People should see from any side what a delivery robot is doing. A glowing ring round the top of its head shows them. Heights are from the upper edge of the head's shell.

- Shell: oval, 170 x 100 mm outside, 165 x 95 mm inside, open at the top.
- Cap: its foot stands at height 11 mm, with the same outline less 0.2 mm a side and a 2.5 mm wall. Two screws inside the head pull it down, and this ring lies in between.
- Light: LEDs inside, on a board whose edge is 8 mm in from the outline. Its lower face is at 6.4 mm.
- The LEDs should not show as hard points.
- The ring must not slip sideways. Staff lean on the cap.
- Wiped with disinfectant; 1,500 a year.

The ring has to pass light and also carry the cap, so it is moulded in tinted polycarbonate, which is tough in thin walls. A tint alone would leave the LEDs showing as points, so the grade must also be a milky one that scatters light. Many disinfectants crack polycarbonate under stress, and the cap presses on this ring. The grade must therefore be one that its maker lists as resistant to those in use, and clamped rings are to be wiped with them before the material is settled.

Outside it follows the shell's oval and fills the 11 mm up to the cap. The wall is about 2.5 mm at the foot and 2.1 mm at the top, as both faces have 1 degree of draft. That nearly matches the width of the cap's foot, so pressure on the cap's rim goes straight down into the shell.

At the bottom, a spigot 164.6 x 94.6 mm drops 3 mm into the shell with 0.2 mm of play a side. It keeps the ring from slipping. The spigot's wall is 1.8 mm, and a 2 mm ledge joins it to the ring.

The cap holds the ring down, so it needs no holes or bosses, which would show as shadows. The inside stays clear for the board. How evenly it glows is to be tested with the LEDs.

The part in CadQuery (millimetres):

```python
"""Light band. z = 0 is the floor; the upper edge of the head's shell is at HALO_Z."""

import cadquery as cq

DRAFT = 1  # degrees
MAST_W = 170
MAST_D = 100
HEAD_WALL = 2.5
HALO_Z = 1316
CAP_Z = 1327


def oval(z, inset=0):
    return cq.Workplane("XY", origin=(0, 0, z)).slot2D(MAST_W - 2 * inset, MAST_D - 2 * inset)


band = oval(HALO_Z).extrude(CAP_Z - HALO_Z, taper=DRAFT)
recess = oval(HALO_Z + 2, HEAD_WALL).extrude(CAP_Z - HALO_Z - 1, taper=-DRAFT)
spigot = oval(HALO_Z - 3, HEAD_WALL + 0.2).extrude(3)
opening = oval(HALO_Z - 3, HEAD_WALL + 2).extrude(6, taper=-DRAFT)

result = band.cut(recess).union(spigot).cut(opening)
```
